Body of a 75 mm soccer robot; everything else hangs on it. Datum: the floor under the middle of the axle, x along the axle, y rearward, z up.

- Axle: 5 mm, through both sides at z 21.
- Two motors, 22 mm across and 26.6 long, pilot 7, M2 screws on a 12 mm circle. Mounting faces at x ±22; axes at z 12.67, y −12.83 (the +x motor) and y +12.83 (the other).
- Battery deck, 45.9 × 55.9 × 10, rests at z 24; M2 side screws at y ±25.5, z 30.
- Battery, 35 wide and 16 high, enters from the rear at z 25.2.
- End faces at y ±30, each taking M3 screws at x ±20, z 20.5 and x ±10, z 6.5. A front upper screw can pull 2.3 kN.
- Skid feet seat against its underside at z 1.7.
- Wheel gears turn from x ±25.8 outward; the pinions, 4.5 mm across, start at x ±24.9 on the motors' axes. A circuit board lies at z 44.
- At most 60 g; 300 a year.

Axle and motor must keep their distance or the gears bind, so both sides belong to one piece. At 300 a year no casting tool pays. A length of 60 × 50 × 3 mm tube in 6061-T6 already has its end faces at y ±30 and its inner sides at x ±22, and clears the wheel gears by 0.8 mm; the pinions' ends turn inside the 7 mm pilot holes. It is sawn, then milled, and the axle's holes are made in line through both walls.

Above z 24 the inside is milled out by 1 mm, which leaves a ledge for the deck and 2 mm walls. The upper end screws stay below that ledge, in the full 3 mm. There an M3 thread has about 21 mm² in shear, and at 160 MPa it holds 3.4 kN against the 2.3 kN pull.

The rear wall is open, 36 mm wide, from z 25.2 up, so the battery slides over a level sill. A window of 32 × 20 mm in the front saves about 5 g. The frame weighs about 48 g; steel would weigh nearly three times as much.

The model, in CadQuery:

```python
"""Frame."""

from math import cos, radians, sin
import cadquery as cq

FRAME_W, FRAME_L, FRAME_T, FRAME_R = 50, 60, 3, 2
FRAME_Z0, FRAME_Z1 = 1.7, 41
WINDOW_W, WINDOW_Z0, WINDOW_Z1, WINDOW_R = 32, 11, 31, 2.5
REBATE, REBATE_R = 1, 2.6  # the upper part is milled out, which leaves a ledge for the deck
DECK_SCREW_Y, DECK_SCREW_Z = 25.5, 30
SIDE_X, END_Y = FRAME_W / 2, FRAME_L / 2
INNER_X, INNER_Y = SIDE_X - FRAME_T, END_Y - FRAME_T
REBATE_X, REBATE_Y = INNER_X + REBATE, INNER_Y + REBATE
CLEAR_M2 = 2.2
GUIDE_SCREW_X, GUIDE_SCREW_Z = 20, 20.5
SLIDE_SCREW_X, SLIDE_SCREW_Z = 10, 6.5
TYRE_D = 42
LEAD_IN = 0.3
AXLE_Z = TYRE_D / 2
MODULE = 0.3
PINION_TEETH, GEAR_TEETH = 12, 90
CENTRES = MODULE * (PINION_TEETH + GEAR_TEETH) / 2
AXLE_HOLE = 5.02
PILOT_D = 7
MOTOR_SCREW_R = 6
MOTOR_DIP = 33  # the motors lie this many degrees below the axle
MOTOR_Y, MOTOR_Z = CENTRES * cos(radians(MOTOR_DIP)), AXLE_Z - CENTRES * sin(radians(MOTOR_DIP))
DECK_Z = 24
DECK_T = 1.2
BATTERY_W = 35
BATTERY_PLAY = 0.5
DECK_TOP = DECK_Z + DECK_T
BAY_X = BATTERY_W / 2 + BATTERY_PLAY


def motor_screws():
    """(y, z) of the two screws of the left motor, square to the line of centres and so clear of the gear."""
    dy, dz = MOTOR_SCREW_R * sin(radians(MOTOR_DIP)), MOTOR_SCREW_R * cos(radians(MOTOR_DIP))
    return [(-MOTOR_Y - k * dy, MOTOR_Z + k * dz) for k in (1, -1)]


def front_window():
    return (
        cq.Sketch()
        .push([(0, (WINDOW_Z0 + WINDOW_Z1) / 2)])
        .rect(WINDOW_W, WINDOW_Z1 - WINDOW_Z0)
        .reset()
        .vertices()
        .fillet(WINDOW_R)
    )


def rebate():
    """Section of the frame's upper part, inside."""
    return cq.Sketch().rect(2 * REBATE_X, 2 * REBATE_Y).vertices().fillet(REBATE_R)


def end_screws():
    """(x, z) in an end wall: two for the ball guide in front or the battery door behind, then two for a skid foot."""
    return [(k * x, z) for x, z in ((GUIDE_SCREW_X, GUIDE_SCREW_Z), (SLIDE_SCREW_X, SLIDE_SCREW_Z)) for k in (-1, 1)]


def deck_screws():
    """(y, z) in a side wall."""
    return [(-DECK_SCREW_Y, DECK_SCREW_Z), (DECK_SCREW_Y, DECK_SCREW_Z)]


frame = (
    cq.Workplane("XY", origin=(0, 0, FRAME_Z0))
    .rect(FRAME_W, FRAME_L)
    .extrude(FRAME_Z1 - FRAME_Z0)
    .edges("|Z")
    .fillet(FRAME_R)
    .faces("<Z")
    .edges()
    .chamfer(LEAD_IN)
)
frame = frame.cut(cq.Workplane("XY").rect(2 * INNER_X, 2 * INNER_Y).extrude(2 * FRAME_Z1))
frame = frame.cut(cq.Workplane("XY", origin=(0, 0, DECK_Z)).placeSketch(rebate()).extrude(FRAME_Z1))
frame = (
    frame.faces(">Z")
    .edges(
        cq.selectors.BoxSelector(
            (-REBATE_X - LEAD_IN, -REBATE_Y - LEAD_IN, FRAME_Z1 - 1),
            (REBATE_X + LEAD_IN, REBATE_Y + LEAD_IN, FRAME_Z1 + 1),
        )
    )
    .chamfer(LEAD_IN)
)

# The window in front, and behind the battery's mouth, whose sill is level with the deck
frame = frame.cut(cq.Workplane("XZ", origin=(0, -END_Y, 0)).placeSketch(front_window()).extrude(-FRAME_T))
frame = frame.cut(
    cq.Workplane("XY", origin=(0, END_Y, DECK_TOP)).box(2 * BAY_X, 2 * FRAME_T, FRAME_Z1, centered=(True, True, False))
)

# Each end wall has four M3 threads; each side wall takes the axle, one motor and the deck
end_holes = cq.Workplane("XZ", origin=(0, -END_Y, 0)).pushPoints(end_screws()).circle(3 / 2).extrude(-FRAME_T)
side_holes = (
    cq.Workplane("YZ", origin=(SIDE_X, 0, 0))
    .pushPoints([(0, AXLE_Z)])
    .circle(AXLE_HOLE / 2)
    .pushPoints([(-MOTOR_Y, MOTOR_Z)])
    .circle(PILOT_D / 2)
    .pushPoints([*motor_screws(), *deck_screws()])
    .circle(CLEAR_M2 / 2)
    .extrude(-FRAME_T)
)
for turn in (0, 180):
    for holes in (end_holes, side_holes):
        frame = frame.cut(holes.rotate((0, 0, 0), (0, 0, 1), turn))

result = frame
```
